This rail continues an ordinary roadside guardrail into a stiffer stretch that ends at a concrete wall. Measure x with the traffic from its upstream splice centre, and z up from its middle valley.

- Splice centres at x = 0 and 3,810 mm; laps reach 159 mm either side.
- Nests behind an AASHTO M180 two-wave rail upstream and over a matching panel downstream: 312 × 83 mm, crests at z = ±97, flanks at 55°, mean wave radius 24 mm, lips to the standard.
- Each splice has eight M16 bolts on the flanks, 108 mm either side of its centre, at z = ±55.5 and ±138.5. Their 24 × 16.5 mm oval shoulders must not turn.
- Post bolts with the same shoulder at z = 0, x = 952.5, 2,857.5 and 3,810; posts may stand 15 mm off along the road.
- 160 kN of tension.
- Road salt, 15 years unpainted.
- 2,000 a year.

The section is set by the rails it nests with, which leaves strip, slots and process. One constant profile, 4,128 mm long and 2,000 times a year, suits roll-forming from punched coil. Shearing and hot-dip galvanising follow, so cut edges are coated too.

I choose S355, 2.7 mm thick. Across four splice slots, (468 − 4 × 23) × 2.7 = 1,015 mm² remains, so 160 kN gives 158 MPa. Bearing at the bolts governs: by EN 1993-1-8 the lap holds (4 × 30 + 4 × 40.6) × 0.8 = 226 kN. A 2 mm strip would hold 167 kN, too close to the load.

Splice slots are 29 × 23 mm, so a 24 mm shoulder can't turn across them. They sit on the straight flanks, clear of the bends. Post slots are 64 × 19 mm and give a shoulder 20 mm of travel each way. They repeat every 952.5 mm, including x = 0, so the rail fits either way round. Those at x = 0 and mid-length are spare here.

CAD program (CadQuery, mm):

```python
"""W-beam."""

import cadquery as cq
from math import cos, radians, sin

PITCH, DEPTH, SLOPE, WAVE_R = 194, 80, 55, 24
EDGE, LIP, LIP_SLOPE, LIP_R = 58, 12, 80, 14  # the outermost flanks and their lips
W_T = 2.7
W_SPAN = 3810
LAP, COLUMNS, DOWN_FLANK = 318, 216, 38
SPLICE_SLOT, POST_SLOT = (29, 23), (64, 19)
W_BEAM = (-W_T / 2, W_T / 2)
W_CRESTS = [-PITCH / 2, PITCH / 2]


def bend(radius, angle):
    """A section is a path of (length, turn); a straight has no turn."""
    return radius * radians(abs(angle)), angle


def flank(height, slope, radius):
    """Length of a wave's straight flank, and half the width of its foot."""
    a = radians(slope)
    length = (height - 2 * radius * (1 - cos(a))) / sin(a)
    return length, 2 * radius * sin(a) + length * cos(a)


FLANK, FOOT = flank(DEPTH, SLOPE, WAVE_R)
VALLEY = PITCH - 2 * FOOT


def rail_path():
    """Start, heading and path of a rail from its lower lip."""
    a, b = radians(SLOPE), radians(LIP_SLOPE)
    start = (-PITCH / 2 - WAVE_R * sin(a) - EDGE * cos(a) - LIP_R * (sin(b) - sin(a)) - LIP * cos(b),
             DEPTH - WAVE_R * (1 - cos(a)) - EDGE * sin(a) - LIP_R * (cos(a) - cos(b)) - LIP * sin(b))
    outer = [(LIP, 0), bend(LIP_R, SLOPE - LIP_SLOPE), (EDGE, 0), bend(WAVE_R, -2 * SLOPE), (FLANK, 0), bend(WAVE_R, SLOPE)]
    return start, LIP_SLOPE, outer + [(VALLEY, 0)] + outer[::-1]


W_PATH = rail_path()


def advance(at, heading, length, turn):
    """The point at the end of one stretch of a path."""
    half = radians(turn / 2)
    chord = length * sin(half) / half if turn else length
    way = radians(heading) + half
    return at[0] + chord * cos(way), at[1] + chord * sin(way)


def surface_line(start, heading, path, left):
    """The line that runs beside a path, so far to its left: its start, then the middle and end of each stretch."""
    def beside(point, angle):
        return point[0] - left * sin(radians(angle)), point[1] + left * cos(radians(angle))

    at, points = start, [beside(start, heading)]
    for length, turn in path:
        middle = advance(at, heading, length / 2, turn / 2)
        points.append(beside(middle, heading + turn / 2))
        at, heading = advance(at, heading, length, turn), heading + turn
        points.append(beside(at, heading))
    return points


def trace(sketch, points, path):
    """Draw a surface line from its first point, where the sketch stands."""
    for middle, end, (_, turn) in zip(points[1::2], points[2::2], path):
        sketch = sketch.threePointArc(middle, end) if turn else sketch.lineTo(*end)
    return sketch


def strip(plane, path, layer):
    """The section of a sheet whose two faces run beside a path."""
    back, front = (surface_line(*path, left) for left in layer)
    sketch = trace(cq.Workplane(plane).moveTo(*back[0]), back, path[2])
    sketch = sketch.lineTo(*front[-1])
    return trace(sketch, front[::-1], path[2][::-1]).close()


def splice(x, crests):
    """A plane on the middle surface at each bolt of a splice, looking toward the traffic: upper and lower flank in turn."""
    a = radians(SLOPE)
    y, z = WAVE_R * (1 - cos(a)) + DOWN_FLANK * sin(a) - DEPTH, WAVE_R * sin(a) + DOWN_FLANK * cos(a)
    return [cq.Plane((x + column * COLUMNS / 2, y, crest + up * z), (1, 0, 0), (0, -cos(a), up * sin(a)))
            for column in (-1, 1) for crest in crests for up in (1, -1)]


W_SLOTS = [(W_SPAN * n / 4, 0) for n in range(5)]

# up, and toward the traffic
section = cq.Plane(origin=(-LAP / 2, 0, 0), xDir=(0, 0, 1), normal=(1, 0, 0))
rail = strip(section, W_PATH, W_BEAM).extrude(W_SPAN + LAP)

rail = rail.cut(cq.Workplane("XZ").pushPoints(W_SLOTS).slot2D(*POST_SLOT).extrude(10, both=True))
for plane in splice(0, W_CRESTS) + splice(W_SPAN, W_CRESTS):
    rail = rail.cut(cq.Workplane(plane).slot2D(*SPLICE_SLOT).extrude(10, both=True))

result = rail
```
